We need the body of a rubber-lined DN100 butterfly valve, 5,000 a year. Heights are from the pipe's axis, with the stem pointing up.

- Pipe: PN16 flanges, 220 mm across, 52 mm apart. Eight M16 bolts on a 180 mm circle, the first 22.5° either side of the stem. One fitter must be able to hang the valve there.
- Liner: 110 mm outside. Its lips are 124.5 mm across and 5.5 mm thick, and end 1.5 mm beyond each face. Two ribs, 4 wide and 2 high, start 12 mm either side of the middle.
- Stem bushes, pressed in: 17 mm outside at -71 to -56; 20 mm at 57 to 77; 22 mm at 146.5 to 164.5, with a 26 x 2 mm flange on top and 3.5 mm below for an O-ring.
- Drive: face at 165, four M8 x 30 bolts on a 70 mm circle, at 45° to the pipe, entered from below.

Loads are 16 bar, 6.5 kN on the lowest bush and 139 N m at the drive. The surroundings are damp.

The liner keeps water off the body, so ductile iron with epoxy is enough. It is sand cast, parted in the disc's plane, with 1 to 2° of draft on most faces and filleted ribs.

Each face has a recess 125 mm across and 4 mm deep. The flanges press the 5.5 mm lips into it, a squeeze of 27%. Two grooves in the bore take the liner's ribs.

All stem bores are cut from the drive face and narrow downward: 22, 20, then 17 mm. Each bush stops on its own shoulder. The lowest bore is blind, so it needs no seal. A 32 mm recess round the top flange leaves room to lever that bush out and change the O-ring.

Two slots, 22 x 31 mm, hang the body on the upper pipe bolts. The pad is 13 mm thick, with milled bolt seats. A bolt 35.3 mm long with its head then passes at 165 - 13 - 35.3 = 116.7 mm, clear of the flange's edge at 110.

CAD program (FreeCAD, mm):

```python
"""Body."""

import FreeCAD as App
import Part
from FreeCAD import Vector
from math import acos, atan2, cos, hypot, pi, radians, sin, sqrt, tan

SIDES = (1, -1)
LEAD_IN, LEAD_ANGLE = 0.8, 30  # at each mouth that an O-ring enters
FACE_TO_FACE = 52  # EN 558 series 20, DN100
RING_D, BAND_D, BAND_BLEND, WEB_T = 143, 147.5, 6, 12
BODY_BORE, RECESS_D, RECESS_DEPTH = 110, 125, 4
KEY_Z, KEY_W, KEY_H = 12, 4, 2  # two ribs of the liner key into grooves in the bore
PAD_Y, PAD_T, PAD_W, PAD_H, PAD_R = 165, 13, 72, 70, 10
NECK_D, NECK_WEB_W, NECK_RIB_W, NECK_RIB_H = 32, 47, 13, 36
LABEL_W, LABEL_H, LABEL_Y = 27, 39, 109
BOSS_Y, BOSS_WEB_W, BOSS_RIB_W, BOSS_RIB_H = 100, 38, 12, 37
EYE_PCD, EYE_ANGLE, EYE_W, EYE_L = 180, 22.5, 22, 31  # M16 bolts of EN 1092 PN16 flanges
EYE_X, EYE_Y, EYE_R = 55, 97, 18
F07_PCD, BOLT_HOLE = 70, 9  # ISO 5211 F07
BOLTS = [(F07_PCD / 2 * cos(pi / 4) * a, F07_PCD / 2 * cos(pi / 4) * b) for a in SIDES for b in SIDES]
BOLT_SEAT, BOLT_SEAT_R = 16, 6  # milled washer seats begin this far from the stem
SAND_DRAFT = 2
TOP_BUSH, NECK_BUSH, BOSS_BUSH = (18, 22, 18), (18, 20, 20), (15, 17, 15)  # bore, outside, length
FLANGE_ROOM_D, FLANGE_ROOM_DEPTH = 32, 2.5  # wide enough to lever the top bushing out, and change the O-ring under it
GLAND_END = 22
NECK_SEAT_END = 108
BOSS_SEAT_END = 236
BUSH_SEATS = [(TOP_BUSH[1], GLAND_END), (NECK_BUSH[1], NECK_SEAT_END), (BOSS_BUSH[1], BOSS_SEAT_END)]  # diameter, depth
BUSH_WAYS = [(20.5, NECK_SEAT_END - NECK_BUSH[2] - 0.5), (18.5, BOSS_SEAT_END - BOSS_BUSH[2] - 0.5), (15.5, BOSS_SEAT_END + 5)]
TO_BOSS = Vector(0, -1, 0)


def across(y):
    """A placement square to the stem, facing the valve's boss, with x and z as its axes."""
    return App.Placement(Vector(0, y, 0), App.Rotation(Vector(1, 0, 0), 90))


def drill(d, depth, angle=118):
    """The room that a drill leaves below the pad's face."""
    tip = depth + d / 2 / tan(radians(angle / 2))
    points = [(0, 0), (0, -tip), (d / 2, -depth), (d / 2, 0), (0, 0)]
    profile = Part.makePolygon([Vector(x, PAD_Y + y, 0) for x, y in points])
    return Part.Face(profile).revolve(Vector(0, PAD_Y, 0), Vector(0, 1, 0), 360)


def lead_in(bore):
    """The cone at the mouth of the bore, under the flange room."""
    return Part.makeCone(
        bore / 2 + LEAD_IN,
        bore / 2,
        LEAD_IN / tan(radians(LEAD_ANGLE)),
        Vector(0, PAD_Y - FLANGE_ROOM_DEPTH, 0),
        TO_BOSS,
    )


def belt(circles, z=0, inset=0):
    """The closed wire that runs counterclockwise round circles (x, y, radius), and hollows where a radius is negative."""
    # the direction of the outward normal where the belt leaves each circle
    normals = [
        atan2(y2 - y1, x2 - x1) - acos(round((r1 - r2) / hypot(x2 - x1, y2 - y1), 12))
        for (x1, y1, r1), (x2, y2, r2) in zip(circles, circles[1:] + circles[:1])
    ]
    arcs = []
    for i, (x, y, r) in enumerate(circles):
        start = normals[i - 1]
        turn = (normals[i] - start) % (2 * pi)
        if r < 0:
            turn -= 2 * pi
        angles = (start, start + turn / 2, start + turn)
        arcs.append([Vector(x + (r - inset) * cos(a), y + (r - inset) * sin(a), z) for a in angles])
    edges = []
    for arc, following in zip(arcs, arcs[1:] + arcs[:1]):
        edges.append(Part.Arc(*arc).toShape())
        if arc[2].distanceToPoint(following[0]) > 1e-6:
            edges.append(Part.LineSegment(arc[2], following[0]).toShape())
    return Part.Wire(edges)


def drafted(circles, height, draft=SAND_DRAFT):
    """The solid that rises from the parting plane inside a belt, and narrows with the draft."""
    return Part.makeLoft([belt(circles), belt(circles, height, height * tan(radians(draft)))], True, True)


def slab(points, half_width):
    """The prism with this outline in y and z, which reaches as far to either side of the stem."""
    outline = Part.makePolygon([Vector(-half_width, y, z) for y, z in points + points[:1]])
    return Part.Face(outline).extrude(Vector(2 * half_width, 0, 0))


def round_top(shape, radius):
    """The shape with a fillet round its top face."""
    top = max(shape.Faces, key=lambda f: f.CenterOfMass.z)
    return shape.makeFillet(radius, top.Edges)


def round_end(shape, radius):
    """The shape with a fillet round its face toward the boss's end, except at the parting plane."""
    end = min(shape.Faces, key=lambda f: f.CenterOfMass.y)
    return shape.makeFillet(radius, [e for e in end.Edges if e.CenterOfMass.z > 1])


def drafted_bar(width, height, length, draft=SAND_DRAFT):
    """The upper half of a cast bar that is widest at the parting line."""
    lean = height / 2 * tan(radians(draft))
    points = [(width / 2 + lean, 0), (width / 2, height / 2), (-width / 2, height / 2), (-width / 2 - lean, 0)]
    section = Part.makePolygon([Vector(u, v, 0) for u, v in points + points[:1]])
    bar = Part.Face(section).extrude(Vector(0, 0, length))
    corners = [e for e in bar.Edges if e.CenterOfMass.y > height / 2 - 0.1 and abs(e.CenterOfMass.x) > 1]
    return bar.makeFillet(1.5, corners)


def arm_half(y, length, rib_w, rib_h, web_w=0):
    """Half the neck or the boss, on the +z side of the parting plane: a barrel with a rib toward +z, and one on each side if web_w is given."""
    arm = Part.makeCylinder(NECK_D / 2, length, Vector(0, 0, 0), Vector(0, 0, 1), 180)
    arm = arm.fuse(drafted_bar(rib_w, rib_h, length, 20))
    if web_w:
        arm = arm.fuse(drafted_bar(web_w, WEB_T, length))
    arm = arm.removeSplitter()
    arm.Placement = across(y)
    return arm


def web_half():
    """The plate in the parting plane: the band round the ring, both eyes, and the boss's side ribs."""
    neck_x = NECK_WEB_W / 2 - 0.5
    inner_r = 6
    reach = BAND_D / 2 + inner_r
    boss_x, eye_x = BOSS_WEB_W / 2 + inner_r, EYE_X + inner_r
    slope = tan(atan2(EYE_X - neck_x, LABEL_Y + 1 - EYE_Y) / 2)
    side = [
        (boss_x, -sqrt(reach**2 - boss_x**2), -inner_r),
        (0, 0, BAND_D / 2),
        (eye_x, sqrt(reach**2 - eye_x**2), -inner_r),
        (EYE_X - EYE_R, EYE_Y - EYE_R * slope, EYE_R),
        (neck_x + inner_r, LABEL_Y + 1 + inner_r * slope, -inner_r),
    ]
    # the round ends vanish in the neck and beyond the boss's face
    plan = [(0, -BOSS_Y - 2, BOSS_WEB_W / 2)] + side + [(0, LABEL_Y + 12, neck_x)]
    plan += [(-x, y, r) for x, y, r in reversed(side)]
    web = drafted(plan, WEB_T / 2)
    for s in SIDES:
        angle = radians(90 - s * EYE_ANGLE)
        ends = [EYE_PCD / 2 - 1 + a * (EYE_L - EYE_W) / 2 for a in SIDES]
        eye = [(d * cos(angle), d * sin(angle), EYE_W / 2) for d in ends]
        web = web.cut(drafted(eye, WEB_T / 2, -SAND_DRAFT))
    return round_top(web, 1.2)


def neck_half(stock):
    """The pad, with stock on its face, and the neck that blends into its back."""
    x, z, back, lean = PAD_W / 2 - 1, PAD_H / 2, PAD_Y - PAD_T - 1, PAD_H * tan(radians(1.1))
    # the pad's sides bulge by 2, its top and bottom are hollow by 1.5
    side_r, top_r = (z**2 + 2**2) / (2 * 2), (x**2 + 1.5**2) / (2 * 1.5)
    side_x, top_z = x + 2 - side_r, z - 1.5 + top_r
    # the corners' centres, from the triangle that they make with the centres of the long arcs
    a, b, c = side_r - PAD_R, top_r + PAD_R, hypot(side_x, top_z)
    angle = atan2(top_z, -side_x) - acos((a**2 + c**2 - b**2) / (2 * a * c))
    corner_x, corner_z = side_x + a * cos(angle), a * sin(angle)
    face = belt(
        [
            (side_x, 0, side_r),
            (corner_x, corner_z, PAD_R),
            (0, top_z, -top_r),
            (-corner_x, corner_z, PAD_R),
            (-side_x, 0, side_r),
            (-corner_x, -corner_z, PAD_R),
            (0, -top_z, -top_r),
            (corner_x, -corner_z, PAD_R),
        ]
    )
    pad = Part.Face(face).extrude(Vector(0, 0, PAD_T + 10))
    pad.Placement = across(PAD_Y + 5)
    sides = slab([(back, 0), (PAD_Y + stock + lean, 0), (PAD_Y + stock, PAD_H), (back + lean, PAD_H)], PAD_W)
    neck = round_end(pad.common(sides), 1.5)
    neck = neck.fuse(
        arm_half(back + 2, back + 2 - LABEL_Y + 4, NECK_RIB_W, NECK_RIB_H, NECK_WEB_W)
    ).removeSplitter()
    # where the neck meets the pad's back
    root = App.BoundBox(
        -NECK_WEB_W / 2 - 1, back - 0.5, 1, NECK_WEB_W / 2 + 1, back + 1, NECK_RIB_H / 2 + 1
    )
    return neck.makeFillet(2.5, [e for e in neck.Edges if root.isInside(e.CenterOfMass)])


def body_casting(stock=0):
    """The body before it is machined, with stock on both faces and on the pad."""
    half, lean = FACE_TO_FACE / 2, tan(radians(SAND_DRAFT))
    label_x, label_r = (LABEL_W + 1.5) / 2, 4
    label = drafted(
        [
            (label_x - label_r, label_r, label_r),
            (label_x - label_r, LABEL_Y - label_r, label_r),
            (label_r - label_x, LABEL_Y - label_r, label_r),
            (label_r - label_x, label_r, label_r),
        ],
        LABEL_H / 2,
    )
    body = Part.makeCone(RING_D / 2 + half * lean, RING_D / 2 - stock * lean, half + stock)
    body = body.fuse(round_top(label, 2))
    body = body.fuse(arm_half(0, BOSS_Y + 1, BOSS_RIB_W, BOSS_RIB_H)).removeSplitter()
    rim = [f for f in body.Faces if isinstance(f.Surface, Part.Cone) and f.Area > 1000]
    body = body.makeFillet(
        2.5,
        [
            e
            for f in rim
            for e in f.Edges
            if 1 < e.CenterOfMass.z < half - 1 and abs(e.CenterOfMass.x) < NECK_D
        ],
    )
    blend = Part.makeCone(BAND_D / 2 - 0.3, RING_D / 2, BAND_BLEND, Vector(0, 0, WEB_T / 2 - 1.5))
    blend = blend.rotated(Vector(0, 0, 0), Vector(0, 0, 1), 90)  # its seam goes into the label
    for part in (arm_half(LABEL_Y, LABEL_Y, NECK_RIB_W, NECK_RIB_H), web_half(), neck_half(stock), blend):
        body = body.fuse(part)
    beyond = -BOSS_Y - BOSS_WEB_W
    body = body.cut(
        slab([(-BOSS_Y, 0), (NECK_D * lean - BOSS_Y, NECK_D), (beyond, NECK_D), (beyond, 0)], BOSS_WEB_W)
    ).removeSplitter()
    body = round_end(body, 1.4)
    return body.fuse(body.mirror(Vector(0, 0, 0), Vector(0, 0, 1))).removeSplitter()


body = body_casting().cut(Part.makeCylinder(BODY_BORE / 2, FACE_TO_FACE, Vector(0, 0, -FACE_TO_FACE / 2)))
for s in SIDES:
    body = body.cut(
        Part.makeCylinder(RECESS_D / 2, RECESS_DEPTH, Vector(0, 0, s * FACE_TO_FACE / 2), Vector(0, 0, -s))
    )
    body = body.cut(Part.makeCylinder(BODY_BORE / 2 + KEY_H, KEY_W, Vector(0, 0, s * KEY_Z), Vector(0, 0, s)))
    for a in SIDES:
        seat_y = PAD_Y - PAD_T - BOLT_SEAT_R
        seat = belt([(a * x, seat_y, BOLT_SEAT_R) for x in (BOLT_SEAT, BOLT_SEAT + 30)], s * BOLT_SEAT)
        body = body.cut(Part.Face(seat).extrude(Vector(0, 0, s * PAD_H)))

# the pad's face
body = body.cut(Part.makeBox(2 * PAD_W, 10, 2 * PAD_H, Vector(-PAD_W, PAD_Y, -PAD_H)))
for d, depth in BUSH_SEATS + BUSH_WAYS:
    body = body.cut(drill(d, depth))
body = body.cut(Part.makeCylinder(FLANGE_ROOM_D / 2, FLANGE_ROOM_DEPTH, Vector(0, PAD_Y, 0), TO_BOSS))
body = body.cut(lead_in(TOP_BUSH[1]))
for x, z in BOLTS:
    body = body.cut(Part.makeCylinder(BOLT_HOLE / 2, PAD_T, Vector(x, PAD_Y, z), TO_BOSS))

result = body
Part.show(result)
```
